- A place on a control cabinet's outer wall to hang a hand-held enabling switch between uses.
- Switch: grip 42 mm in diameter and 125 mm long; above it a head, 54 mm in diameter and 45 mm high; 0.22 kg. A 7 mm cord leaves at the lower end and is always connected.
- The operator hangs it up and takes it out with one hand, the head on top.
- Wall: 1.5 mm painted steel, not to be pierced. Datum: the point on the wall level with the underside of the head.
- Neighbours on the wall: the cord's gland, 110 mm above and 70 mm to one side; a key switch 230 mm above and 50 mm to the other side.
- Load: 20 N when the switch is dropped in.
- People walk past. 60 a year.

The head is wider than the grip, so the switch can hang in a hole. A 44 mm hole passes the 42 mm grip and leaves a 5 mm ledge under the head. As the cord stays connected, a 12 mm slot runs from the hole to the front edge: the cord goes in sideways, then the grip is lowered.

The hole's centre is 38 mm from the wall, which keeps 11 mm behind the head. That is too narrow for a finger, so the hand takes the head by its sides, which stand free. A shelf 70 mm long and 64 mm wide leaves at least 10 mm of metal round the hole.

I bend it from one strip of 2 mm DC01, with a 30 mm leg that is welded to the wall, so nothing is pierced. At the bend, 20 N at about 36 mm gives 17 MPa. The two outer corners are rounded to 6 mm for people who walk past, and it is painted with the cabinet. Square corners and sharp edges at the slot would catch people who pass, and cut into hand and cord, which go in there at each use. So the slot's corners are rounded to 3 mm, both at the front edge and at the hole, and the cut edges are broken by 0.3 mm on both sides of the sheet.

CAD program (FreeCAD, mm):

```python
"""Switch holder. The origin is the datum on the wall; x points away from the wall and z points down, so the leg hangs below the shelf."""

import math

import FreeCAD as App
import Part
from FreeCAD import Vector

HOLDER_W, HOLDER_L, HOLDER_LEG, HOLDER_T, HOLDER_AT, HOLDER_HOLE, HOLDER_SLOT, HOLDER_CORNER = 64, 70, 30, 2, 38, 44, 12, 6
SLOT_CORNER, EDGE_BREAK = 3, 0.3  # for the hand and the cord, which go in here, and for people who walk past


def arc(x, y, radius, start, end):
    """An arc in the XY plane, counterclockwise between two angles."""
    return Part.makeCircle(radius, Vector(x, y, 0), Vector(0, 0, 1), start, end)


def line(x1, y1, x2, y2):
    return Part.makeLine(Vector(x1, y1, 0), Vector(x2, y2, 0))


def folded(length, leg, t):
    """The section of bent sheet in the XZ plane; the inner radius is one thickness."""
    section = Part.Face(Part.Wire([
        line(length, 0, 2 * t, 0),
        arc(2 * t, 2 * t, 2 * t, 180, 270),
        line(0, 2 * t, 0, leg),
        line(0, leg, t, leg),
        line(t, leg, t, 2 * t),
        arc(2 * t, 2 * t, t, 180, 270),
        line(2 * t, t, length, t),
        line(length, t, length, 0),
    ]))
    return section.rotated(Vector(0, 0, 0), Vector(1, 0, 0), 90)


def holder_blank():
    """The shelf from its free end back to the wall, with a keyhole whose slot passes the cord."""
    radius = HOLDER_HOLE / 2
    corner_y = HOLDER_SLOT / 2 + SLOT_CORNER
    # the rounding between hole and slot touches both
    run = math.sqrt((radius + SLOT_CORNER) ** 2 - corner_y ** 2)
    angle = math.degrees(math.atan2(corner_y, run))
    neck_x = HOLDER_AT + run
    side = [
        arc(neck_x, corner_y, SLOT_CORNER, 180 + angle, 270),
        line(neck_x, HOLDER_SLOT / 2, HOLDER_L - SLOT_CORNER, HOLDER_SLOT / 2),
        arc(HOLDER_L - SLOT_CORNER, corner_y, SLOT_CORNER, 270, 360),
        line(HOLDER_L, corner_y, HOLDER_L, HOLDER_W / 2 - HOLDER_CORNER),
        arc(HOLDER_L - HOLDER_CORNER, HOLDER_W / 2 - HOLDER_CORNER, HOLDER_CORNER, 0, 90),
        line(HOLDER_L - HOLDER_CORNER, HOLDER_W / 2, 0, HOLDER_W / 2),
    ]
    back = line(0, HOLDER_W / 2, 0, -HOLDER_W / 2)
    other_side = [edge.mirror(Vector(0, 0, 0), Vector(0, 1, 0)) for edge in reversed(side)]
    hole = arc(HOLDER_AT, 0, radius, angle, 360 - angle)
    return Part.Face(Part.Wire(side + [back] + other_side + [hole]))


def cut_edges(part):
    """The outline of the bent sheet on both its sides."""
    narrow = [face for face in part.Faces if 2 * face.Area / face.OuterWire.Length < HOLDER_T]
    edges = [edge for face in narrow for edge in face.Edges]
    return [edge for edge in edges if sum(edge.isSame(other) for other in edges) == 1]


section = folded(HOLDER_L, HOLDER_LEG, HOLDER_T)
section.translate(Vector(0, -HOLDER_W / 2, 0))
holder = section.extrude(Vector(0, HOLDER_W, 0))
holder = holder.common(holder_blank().extrude(Vector(0, 0, HOLDER_LEG))).removeSplitter()
holder = holder.makeChamfer(EDGE_BREAK, cut_edges(holder))

result = holder
Part.show(result)
```
